The owner of a pool cleaner switches it on with this slider, which moves a 6 × 3 mm magnet over a reed switch inside a sealed housing. Heights are from the housing's roof and lengths from the nose end of the slot in the cover above. The slider runs on the roof between rails 14.4 mm apart, which have notches 1.1 mm deep at 30 and 42 mm. The slot is 11 mm wide and 17.5 mm long; its underside is 11 mm up, and a rib at the same height runs on behind it to 45 mm. The cover's outer face is 16 to 20 mm up. Travel is 12 mm, and the magnet's centre starts at 11.5 mm. Both positions must hold against knocks with about 3 N. Everything is under water; 100,000 a year.

A finger pushes high up while the slider is guided low down, so it could tilt and jam. The knob's top is 27 mm above the roof. A narrow tail therefore makes the slider 32 mm long, and slot rim and rib hold it down with 0.2 mm of play over the whole travel.

It is moulded in acetal, which slides wet and makes good springs. Two fingers, 1 mm thick and free over 10 mm, end in noses that click into the notches. Riding over the rail bends each by 1 mm, which takes about 1.75 N at a strain of 1.5%. With 35° flanks the pair holds 2 × 1.75 × tan 35° = 2.5 N, and with friction about 3 N.

The magnet presses into a 5.91 mm seat that is open at the foot, as near to the reed as it can be. Knob, body and tail are hollowed from below to keep the walls thin.

The part in CadQuery (millimetres):

```python
"""Switch slider. Its magnet closes the board's reed switch through the pod's roof; two sprung fingers click into the rails at both ends.
Its tail makes the guide longer than the knob is high, so that it doesn't cock."""

from math import radians, tan
import cadquery as cq

DRAFT = 0.6
SLOT_Z = 107
SLIDER_LONG, SLIDER_TAIL, MAGNET_Y, FINGER_Z = 20, 32, 11.5, 0.5
POD_TOP = 96


def block(x0, x1, y0, y1, z0, z1, r=0, draft=DRAFT):
    """A block drawn from z0 to z1, narrowing by its draft, with round corners."""
    outline = cq.Sketch().rect(x1 - x0, y1 - y0)
    if r:
        outline = outline.vertices().fillet(r).reset()
    return (
        cq.Workplane("XY", origin=((x0 + x1) / 2, (y0 + y1) / 2, z0))
        .placeSketch(outline)
        .extrude(z1 - z0, taper=draft)
    )


def pin(x, y, d, z0, z1, draft=DRAFT):
    """A round boss or hole, d across at z0, narrowing towards z1."""
    high = abs(z1 - z0)
    return cq.Solid.makeCone(
        d / 2, d / 2 - high * tan(radians(draft)), high, cq.Vector(x, y, z0), cq.Vector(0, 0, z1 - z0)
    )


DETENT_X = 8.2
DETENT_Y = 30

top, long = SLOT_Z - POD_TOP - 0.2, SLIDER_LONG

# A nose with flanks of 35 degrees, which draw the slider home and hold it with 3 N
half = 0.1 + 1.5 / tan(radians(35))
finger = (
    cq.Workplane("XY", origin=(0, 0, FINGER_Z))
    .polyline([
        (DETENT_X - 2.5, long - 1),
        (DETENT_X - 1.5, long - 1),
        (DETENT_X - 1.5, DETENT_Y - half),
        (DETENT_X, DETENT_Y - 0.1),
        (DETENT_X, DETENT_Y + 0.1),
        (DETENT_X - 1.5, DETENT_Y + half),
        (DETENT_X - 2.5, DETENT_Y + half),
    ])
    .close()
    .extrude(3.2 - FINGER_Z)
)

knob = block(-5.1, 5.1, 0.3, 5.3, top, top + 16.5, 1.2, 1).faces(">Z").edges().fillet(0.9)

slider = (
    block(-7, 7, 0.1, long, 0, top, 0.8, 1)
    .union(finger)
    .union(finger.mirror("YZ"))
    .union(block(-3, 3, long - 1, SLIDER_TAIL, 0, top, 0.8))
    .cut(block(-1.6, 1.6, long, SLIDER_TAIL - 1.5, 0, top - 2))
    .union(knob)
    .cut(block(-5.4, 5.4, 1.7, long - 1.8, 0, top - 2, 0, 1))
    .cut(block(-3.2, 3.2, 1.9, 3.7, top - 2, top + 14.5))
    .union(pin(0, MAGNET_Y, 8.8, top - 2, 0))
    .union(block(-5.8, 5.8, MAGNET_Y - 0.8, MAGNET_Y + 0.8, top - 2, 0))
)

# seat for the magnet
slider = (
    slider
    .cut(cq.Workplane("XY", origin=(0, MAGNET_Y, 0)).circle(5.91 / 2).extrude(3.05))
    .cut(pin(0, MAGNET_Y, 5, 3.05, top - 2))
)

result = slider
```
